Under the roof of a 3D printer's hood, two sheet panels of 5.2 kg each meet on the machine's middle line with a 1 mm seam, and a bar is needed beneath that seam in front of the roof's lengthwise bar and another behind it, 80 a year. Measured from the centre of the roof, the lengthwise bar's side lies at 20 mm and the roof rail's inner edge at 567 mm; both are 20 mm high with their tops level, and the rail's edge has a T-slot of 6.2 mm mouth, reached by two key holes 20 mm apart. Each bar carries a quarter of the two panels' weight at most, 5.2 x 9.81 / 2 = 26 N.

The bar's task is to give two panel edges something flat to lie on. I chose slotted 20 x 40 profile in 6063-T6, sawn to 547 mm and anodised black. Its 20 mm height brings it level with the rails, and its 40 mm width gives each panel a 19.5 mm ledge beside the seam.

Only the outer end is tapped, with M5 in both cores, 15 mm deep. The screws' heads sit in the rail's slot and are tightened through the key holes, so nothing stands out above the roof frame. Two screws 20 mm apart keep the bar from turning.

The inner end is a plain saw cut that stands against the lengthwise bar. Even if it found no support there, the bending moment at the rail from the panels and the bar's own 0.5 kg, or 5 N, would be (26 + 5) x 0.547 / 2 = 8.5 N·m. The rail's edge is rounded by 1.5 mm, so the bar would tip about a line 8.5 mm below the screws. That is 8.5 / 0.0085 / 2 = 500 N on each, which is little for M5.

The part in build123d (millimetres):

```python
"""Roof cross bar. z runs along it from its inner end, 20 mm from the centre of the roof, to its tapped outer end; x lies across it, and y is upright."""

import math
from collections import namedtuple
from build123d import *

CLEAR = {3: 3.4, 4: 4.5, 5: 5.5, 6: 6.6, 8: 9}
HEADS = {
    "Cap": {3: (5.5, 3, 2.5), 4: (7, 4, 3), 5: (8.5, 5, 4), 6: (10, 6, 5), 8: (13, 8, 6)},
    "Button": {3: (5.7, 1.65, 2), 4: (7.6, 2.2, 2.5), 5: (9.5, 2.75, 3), 6: (10.5, 3.3, 4), 8: (14, 4.4, 5)},
    "Countersunk": {4: (8.96, 2.48, 2.5), 5: (11.2, 3.1, 3), 8: (17.92, 4.96, 5)},
    "Set": {4: (4, 0, 2), 6: (6, 0, 3)},
}
Series = namedtuple("Series", "grid slot mouth lip wide knee floor core tap web nut")
B6 = Series(20, 6, 6.2, 1.5, 11, 3.2, 5.5, 4.2, 5, 1.7, (10, 3.1, 1, 1.3))
BOTH = (-1, 1)
LOW = (Align.CENTER, Align.CENTER, Align.MIN)
CUT = Mode.SUBTRACT


def cells(count, series):
    return [(k - (count - 1) / 2) * series.grid for k in range(count)]


FRAME_Y = 647
HOOD_GRID, HOOD_WIDE = B6.grid, 4 * B6.grid
HOOD_Y = FRAME_Y - HOOD_WIDE
BAR_CORES = [(x, 0) for x in cells(2, B6)]


def rounds(d, z0, z1, points=((0, 0),), plane=Plane.XY, mode=Mode.ADD):
    """Cylinders from z0 to z1 over a plane."""
    with Locations(*[Location(plane) * Pos(u, v, min(z0, z1)) for u, v in points]):
        Cylinder(d / 2, abs(z1 - z0), align=LOW, mode=mode)


def bores(d, z0, z1, points=((0, 0),), plane=Plane.XY):
    rounds(d, z0, z1, points, plane, CUT)


def outline(points, plane=Plane.XY):
    """A sketch through corners (u, v) or (u, v, radius)."""
    corners = [tuple(p[:2]) for p in points]
    turning = sum(a[0] * b[1] - a[1] * b[0] for a, b in zip(corners, corners[1:] + corners[:1]))
    with BuildSketch(plane) as sketch:
        Polygon(*(corners if turning > 0 else corners[::-1]), align=None)
        for radius in sorted({p[2] for p in points if len(p) > 2}):
            round_ones = [p[:2] for p in points if len(p) > 2 and p[2] == radius]
            fillet([v for v in sketch.vertices() if any(math.dist((v.X, v.Y), p) < 1e-5 for p in round_ones)], radius)
    return sketch.sketch


def slot_corners(series):
    """A T-slot as (across, depth under the face)."""
    s = series
    half = [(s.mouth / 2, -1), (s.mouth / 2, s.lip), (s.wide / 2, s.lip), (s.wide / 2, s.knee), (s.wide / 2 - s.floor + s.knee, s.floor)]
    return half + [(-a, d) for a, d in half[::-1]]


def profile_section(nx, ny, series):
    """A slotted profile of nx by ny cells, with a core hole in each cell and hollows between them."""
    s, w, h = series, nx * series.grid / 2, ny * series.grid / 2
    neck, room, knee = s.grid / 2 - s.wide / 2 - s.web, s.floor, s.knee + 0.45 * s.web
    arm = [(room, h - knee - room + neck), (neck, h - knee), (neck, h - s.web), (-neck, h - s.web), (-neck, h - knee), (-room, h - knee - room + neck)]
    with BuildSketch() as section:
        RectangleRounded(2 * w, 2 * h, s.lip)
        for side in BOTH:
            add([outline([(x + a, side * (h - d)) for a, d in slot_corners(s)]) for x in cells(nx, s)], mode=CUT)
            add([outline([(side * (w - d), y + a) for a, d in slot_corners(s)]) for y in cells(ny, s)], mode=CUT)
        hollow = arm + [(-a, -b) for a, b in arm]
        add([outline([(x + a, b) for a, b in hollow]) for x in cells(nx - 1, s)], mode=CUT)
        if ny > 1:
            add(outline([(b, a) for a, b in hollow]), mode=CUT)
        with GridLocations(s.grid, s.grid, nx, ny):
            Circle(s.core / 2, mode=CUT)
    return section.sketch


nx = 2
ny = 1
series = B6
length = HOOD_Y - HOOD_GRID
tapped = ((), BAR_CORES)
cross = ()
access = ()

with BuildPart() as bar:
    extrude(profile_section(nx, ny, series), length)
    for cores, z0, z1 in zip(tapped, (0, length), (3 * series.tap, length - 3 * series.tap)):
        if cores:
            bores(series.tap, z0, z1, cores)
    for place, depth in cross:
        with Locations(place):
            CounterBoreHole(CLEAR[series.tap] / 2, HEADS["Cap"][series.tap][0] / 2 + 0.5, depth)
    for place in access:
        with Locations(place):
            Hole(series.core / 2)

result = bar.part
```
